A child must not get at the two coin cells in a hand-held gauge, yet its owner should change them with a small screwdriver. The cells sit in 20.3 mm wells, their centres 11.9 mm either side of the datum, and rest on this part 1.5 mm in from the case's flat back; spring contacts push each one outward with about 0.8 N. The case has an M1.6 insert 3.1 mm above the datum, magnets 6 mm in diameter 9.9 mm above and below it, and free space behind its 1.5 mm floor at 16.4 mm to each side, down to 13.3 mm below. Nothing may stand out from the back, since the gauge's holder lies against it. Yearly need: 20,000.

One cover over both cells needs only one screw. I mould it in ABS, 1.5 mm thick, to lie flush in the case's floor. Two lobes of 21.4 mm cover the wells, and an 11.2 mm waist passes between the magnets.

Two tongues, 3.4 mm wide and 1.2 mm thick, stand out 1.1 mm, reach 0.9 mm under the floor and hold the lower edge. They are hollowed to clear the cells as the cover is drawn out.

The screw goes 3.1 mm above the middle, opposite the tongues. Its hole is 1.35 mm, smaller than the M1.6 thread but larger than the screw's 1.1 mm neck. The thread is turned through once, and the screw then stays in the cover and cannot be lost. As it is undone it lifts that side, so no nail notch is needed that a child could pull at. A 0.6 mm counterbore sinks its head.

The model, in CadQuery:

```python
"""Cell cover."""

import cadquery as cq

FIT = 0.1  # a side, where mouldings locate
SCREW_HEAD_H = 0.6
PILOT_D = 1.35
SINK_D = 3.4
WALL = 1.5
WELL_X = 11.9
WELL_D = 20.3
COVER_D, COVER_WAIST, COVER_SCREW_Y = 21.4, 11.2, 3.1
EAR_Y = -11.5
TONGUE_X = 16.4
TONGUE_W = 3.4
TONGUE_L = 1.1
TONGUE_T = 1.2


def level(z):
    return cq.Workplane("XY", origin=(0, 0, z))


def cover_outline(height):
    """Two lobes, each with an ear that carries a tongue."""
    waist = level(0).rect(2 * WELL_X, COVER_WAIST).extrude(height)
    ears = (
        level(0)
        .pushPoints([(x, EAR_Y + COVER_D / 4) for x in (-TONGUE_X, TONGUE_X)])
        .rect(TONGUE_W + 2 * FIT, COVER_D / 2)
        .extrude(height)
    )
    return (
        level(0)
        .pushPoints([(-WELL_X, 0), (WELL_X, 0)])
        .circle(COVER_D / 2)
        .extrude(height)
        .union(waist)
        .edges("|Z")
        .edges(cq.selectors.BoxSelector((-WELL_X, -COVER_WAIST, -1), (WELL_X, COVER_WAIST, height + 1)))
        .fillet(1)
        .union(ears)
    )


# One flush door over both cells, with no nail notch: two tongues hook under the case's floor,
# and the captive screw lifts the other side as it is undone
tongues = (
    level(WALL)
    .pushPoints([(x, EAR_Y - TONGUE_L + TONGUE_W / 2) for x in (-TONGUE_X, TONGUE_X)])
    .rect(TONGUE_W, TONGUE_W)
    .extrude(TONGUE_T)
)
wells = (
    level(WALL)
    .pushPoints([(-WELL_X, -TONGUE_L), (WELL_X, -TONGUE_L)])
    .circle(WELL_D / 2)
    .extrude(TONGUE_T)
)
cover = (
    cover_outline(WALL)
    .union(tongues.cut(wells))  # clears the cell as the tongue is drawn out
    .faces("<Z")
    .workplane(origin=(0, COVER_SCREW_Y, 0))
    .cboreHole(PILOT_D, SINK_D, SCREW_HEAD_H)  # the screw's thread is turned through, and its neck stays in it
)

result = cover
```
